- Second friction face of a slip clutch that protects a worm wheel from knocks to a camera head.
- It lies on the wheel's flat bronze face and must turn with the shaft, while it stays free to slide along it.
- Shaft: 16 mm, threaded, with two flats 14.2 apart.
- A disc spring, 31.5 outside and 16.3 inside, bears on the other side with its outer rim, at 2.7 kN.
- From the wheel's face to the next fixed part there is 12 mm; the spring takes 2.1 and its nut 6.
- The clutch slips at 8 N m; this face passes half.
- The opposite friction face is a 32 mm flange.
- Greased, in a dry housing. 50 a year.

The plate is a washer that must not spin. I cut it by laser from 3 mm cold-rolled 316: the rolled faces serve as they are, and tumbling takes off the burrs that would score the bronze.

It is 32 across, the same as the flange, so both sides of the wheel rub at the same mean radius and share the torque evenly. That size also supports the spring's whole rim; below 31.5 the rim would overhang.

The hole is 16.2 across with flats 14.4 apart, 0.2 over the shaft. It slides freely as the nut is set. The flats carry 4 N m, which is 4000 / 7.4, or about 540 N, at their corners.

Of the 12 mm available, 3.9 is left after spring and nut. A thickness of 3 leaves 0.9 for setting the nut.

The model, in CadQuery:

```python
"""Clutch plate."""

import cadquery as cq

clutch_d = 32
clutch_plate_t = 3
clutch_m = 16
clutch_flats = 14.2
clutch_play = 0.2


def double_d(play, d, across, t):
    """The hole for a shaft with two flats."""
    return (
        cq.Workplane("XY")
        .circle((d + play) / 2)
        .extrude(t)
        .intersect(cq.Workplane("XY").rect(2 * d, across + play).extrude(t))
    )


result = (
    cq.Workplane("XY")
    .circle(clutch_d / 2)
    .extrude(clutch_plate_t)
    .cut(double_d(clutch_play, clutch_m, clutch_flats, clutch_plate_t))
)
```
